A toy's battery bay needs a contact at each end of its cell chain. One touches a plus pole, the other carries a spring for a minus pole. The same part should serve both. Datum: the cell's axis and the tray's floor, 7.2 mm below it.

- The tray holds the contact upright in a slot 10.2 mm wide and 0.35 thick over the lowest 2.5 mm. It may stand 11 mm high.
- The floor is ABS, 1.4 mm thick, with a hole 3.5 mm wide, centred 2.35 mm beside the axis. A wire of 1 mm over its insulation is soldered on below.
- The plus pole may be only slightly proud of the cell's end. Lips of the tray, 8.2 mm apart, stand in front of the plate's side edges. They reach 1 mm toward the cell and can stop its shoulder.
- The spring is 4.6 mm outside, of 0.4 mm wire, and is soldered on.
- Current: 0.6 A, at times 1 A.
- It must not rust in a damp cupboard.
- 600,000 a year.

One blank of 0.38 mm steel strip does the job. It is slightly thicker than the slot, so the tray pinches it. Steel carries 1 A at this width without trouble, takes solder once nickel plated, and the plating also covers the cut edges against rust. Stamping suits 600,000 a year.

The plate is 10 × 10.5 mm, with corners rounded by 0.8 to slide in easily. On the cell's axis it has a dimple 0.8 mm high. At the plus end the lips can stop the cell 1 mm from the plate, so the dimple reaches any pole that is more than 1 − 0.8 = 0.2 mm proud. At the minus end its 3.4 mm base fits inside the spring's 3.8 mm and centres it for soldering. So both ends use the same part.

A tag 3.2 mm wide and 4.8 long passes through the floor and is folded flat beneath it, which locks the contact in. The floor then closes the 1 mm hole near its end from above, so the wire cannot pass through. Its stripped end is laid across the hole on the tag's outer face and soldered before the fold, while the tag still hangs straight. After the fold, solder at over 200 °C would run through the hole on to the floor, whose ABS softens near 100 °C. No solder may stand out on the inner face, or the tag will not fold flat.

The model, in build123d:

```python
"""End contact."""

import math
from build123d import *

RIB_DRAFT = 0.7
CELL_PITCH = 15.3
CELL_Z = 157
TRAY_WALL = 1.4
TRAY_LOW = 148.4
CONTACT_T = 0.38
CONTACT_W = 10
CONTACT_H = 10.5
TAG_W = 3.2
TAG_L = 4.8
DIMPLE_D = 1.8
DIMPLE_H = 0.8


def polar(length, degrees, start=(0, 0)):
    return start[0] + length * math.cos(math.radians(degrees)), start[1] + length * math.sin(math.radians(degrees))


def bearing(a, b):
    return math.degrees(math.atan2(b[1] - a[1], b[0] - a[0]))


X, Y, Z = Vector(1, 0, 0), Vector(0, 1, 0), Vector(0, 0, 1)
SUBTRACT = Mode.SUBTRACT


def peg(start, way, length, d, draft=RIB_DRAFT):
    """A round pin, boss or hole from start along way, narrowing by draft (widening, if that is negative)."""
    at = Plane(origin=start, z_dir=way)
    return Solid.make_cone(d / 2, d / 2 - length * math.tan(math.radians(draft)), length, at) if draft else Solid.make_cylinder(d / 2, length, at)


def inset(points, by):
    """The polygon, so much smaller all round."""
    turn = math.copysign(1, sum(a[0] * b[1] - a[1] * b[0] for a, b in zip(points, [*points[1:], points[0]])))
    out = []
    for before, here, after in zip([points[-1], *points[:-1]], points, [*points[1:], points[0]]):
        a, b = (Vector(*polar(turn, bearing(p, q) + 90)) for p, q in ((before, here), (here, after)))
        out.append(tuple(Vector(*here) + (a + b) * (by / (1 + a.dot(b))))[:2])
    return out


def prism(at, points, depth, draft=0):
    """The polygon on the plane at, raised by depth and narrowing by draft."""
    ends = [[at.from_local_coords((*p, high)) for p in ring] for ring, high in ((points, 0), (inset(points, abs(depth) * math.tan(math.radians(draft))), depth))]
    sides = [[ends[0][k - 1], ends[0][k], ends[1][k], ends[1][k - 1]] for k in range(len(points))]
    return Solid(Shell([Face(Wire.make_polygon(corners)) for corners in ends + sides])).fix()


def rect(a0, a1, b0, b1):
    return [(a0, b0), (a1, b0), (a1, b1), (a0, b1)]


def level(z):
    return Plane.XY.offset(z)


TRAY_FLOOR = TRAY_LOW + TRAY_WALL
TAG_X, TAG_HOLE, TAG_HOLE_D = 0.75 + TAG_W / 2, TAG_W / 2 - TAG_L, 1
TAG_BEND = 0.4  # inside radius
TAG_LEG = TAG_L - TRAY_WALL + TAG_BEND - math.pi / 2 * (TAG_BEND + CONTACT_T / 2)


def contact_outline(link):
    """The flat of a contact; its foot is y = 0 and the first cell's middle x = 0."""
    far = CONTACT_W / 2 + (CELL_PITCH if link else 0)
    with BuildSketch() as flat:
        Polygon(*rect(-CONTACT_W / 2, far, 0, CONTACT_H), align=None)
        fillet(flat.vertices(), 0.8)
        with Locations((TAG_X, 0)):
            RectangleRounded(TAG_W, 2 * TAG_L, 0.8)
        if not link:
            with Locations((TAG_X, TAG_HOLE)):
                Circle(TAG_HOLE_D / 2, mode=SUBTRACT)
    return flat.sketch


def contact_dimples(link):
    """One on each cell's axis: it meets a plus pip, or centres a spring."""
    return [(x, CELL_Z - TRAY_FLOOR) for x in ((0, CELL_PITCH) if link else (0,))]


def contact_blank(link):
    with BuildPart() as blank:
        extrude(contact_outline(link), CONTACT_T)
        for z, mode in ((0, Mode.ADD), (CONTACT_T, SUBTRACT)):
            add([peg((*at, z), -Z, DIMPLE_H, DIMPLE_D + 2 * DIMPLE_H, 45) for at in contact_dimples(link)], mode=mode)
    return blank.part


link = False

blank, start = contact_blank(link), TAG_BEND - TRAY_WALL
hinge = Axis((0, start, -TAG_BEND), X)
leg = blank & prism(level(-1), rect(0, CONTACT_W, -TAG_L - 1, TAG_LEG - TAG_L), 2)
with BuildPart() as contact:
    add(blank & prism(level(-2), rect(-CONTACT_W, 3 * CONTACT_W, start, CONTACT_H + 1), 3))
    revolve(contact.faces().sort_by(Axis.Y)[0], hinge, 90)
    add(leg.translate(Y * (start + TAG_L - TAG_LEG)).rotate(hinge, 90))

result = contact.part
```
